- Job: the hook by which a log grapple hangs from one end of an NTP10 wedge hitch.
- Datum: the coupler face, and the axis of the coupler's pin at the other end.
- Throat: root 785 mm from the pin axis, 44 mm high, from 46 to 90 mm above the face. It opens toward the pin. The lower flank falls 9° and the upper rises 13°.
- It stands on the face of a 20 mm steel top plate, which runs on 142 mm behind the throat's root.
- Load: 47 kN upward on the upper flank, jerks included, at worst at the lip.
- Adjusting bolts elsewhere on the coupler take up small errors in the throat.
- Outdoors, in mud and bark.
- 120 a year.

The hitch fixes the throat, so my choices are the thickness and the metal round it. I cut the hook in one piece from 40 mm S355 plate and weld it down along a 256 mm foot. Plasma is accurate enough, because the adjusting bolts absorb the throat's error.

The lip reaches 84 mm past the root. With 47 kN at its end, the section above the root, about 90 mm deep, sees 47,000 × 84 / (40 × 90² / 6) = 73 MPa. Behind the root there are 119 mm of plate, rounded off at the back with a 105 mm radius. They see 71 MPa of bending and 10 MPa of pull. The root's two corners have 11 mm radii, since a sharp corner there would start a crack.

CAD program (build123d, mm):

```python
"""Coupler hook. The NTP10 hook with its wedge throat.

y is the height over the coupler face. x runs toward the coupler's pin, whose axis is at x = 427.
"""

import math
from build123d import *

PIN_BORE = 50
WELD_GAP = 0.2  # on the diameter, where a round piece is welded into a cut hole
LEAD_IN = 1
HOOK_T, HOOK_BACK, HOOK_R, HOOK_CROWN = 40, -477, 105, 77
HOOK_NOSE_X, HOOK_NOSE_TOP, HOOK_NOSE_LOW = -274, 131, 109
THROAT_X, THROAT_TOP, THROAT_LOW, THROAT_R = -358, 90, 46, 11
HOOK_TOE_X, HOOK_TOE_H = -221, 25
M12_CLEAR = 13.5
TUBE = (-31, -138)
TUBE_D = 114.3


def polar(origin, length, degrees):
    return (origin[0] + length * math.cos(math.radians(degrees)), origin[1] + length * math.sin(math.radians(degrees)))


def bearing(a, b):
    return math.degrees(math.atan2(b[1] - a[1], b[0] - a[0]))


def belt(*wheels):
    """A face bounded by straight lines round circles (x, y, r), anticlockwise. No r is a sharp corner, a negative r a hollow one."""
    wheels = [(*w, 0)[:3] for w in wheels]
    runs = []
    for a, b in zip(wheels, wheels[1:] + wheels[:1]):
        way = bearing(a, b) - math.degrees(math.asin((b[2] - a[2]) / math.dist(a[:2], b[:2])))
        runs.append((polar(a, a[2], way - 90), polar(b, b[2], way - 90), way))
    edges = []
    for wheel, before, run in zip(wheels, runs[-1:] + runs, runs):
        if wheel[2]:
            turn = (run[2] - before[2]) % 360 - 360 * (wheel[2] < 0)
            edges.append(Edge.make_three_point_arc(before[1], polar(wheel, wheel[2], before[2] + turn / 2 - 90), run[0]))
        edges.append(Edge.make_line(run[0], run[1]))
    return Face(Wire(edges))


def blend(before, corner, after, radius):
    """The wheel that rounds a corner of an anticlockwise outline."""
    way = bearing(before, corner)
    turn = (bearing(corner, after) - way + 180) % 360 - 180
    radius = math.copysign(radius, turn)
    return (*polar(corner, radius / math.cos(math.radians(turn / 2)), way + turn / 2 + 90), radius)


def cut_plate(face, thickness, bores=(), bolts=(), on_tube=False):
    """A flat plate, with bores, bolt holes and a round seat for a tube where they are asked for. The hook has none of them."""
    with BuildPart() as plate:
        with BuildSketch():
            add(face)
            if on_tube:
                with Locations(TUBE):
                    Circle((TUBE_D + WELD_GAP) / 2, mode=Mode.SUBTRACT)
        extrude(amount=thickness)
        for place in bores:
            with Locations((*place, thickness), Pos(*place) * Rot(180, 0, 0)):
                CounterSinkHole(PIN_BORE / 2, PIN_BORE / 2 + LEAD_IN / 2, counter_sink_angle=90)
        for place in bolts:
            with Locations(place):
                Hole(M12_CLEAR / 2)
    return plate.part


toe, lip, low, top = (HOOK_TOE_X, HOOK_TOE_H), (HOOK_NOSE_X, HOOK_NOSE_LOW), (THROAT_X, THROAT_LOW), (THROAT_X, THROAT_TOP)
face = belt((HOOK_BACK, 0), (HOOK_TOE_X, 0), toe, blend(toe, low, top, THROAT_R), blend(low, top, lip, THROAT_R), lip,
            (HOOK_NOSE_X, HOOK_NOSE_TOP), (HOOK_BACK + HOOK_R, HOOK_CROWN, HOOK_R))

result = cut_plate(face, HOOK_T)
```
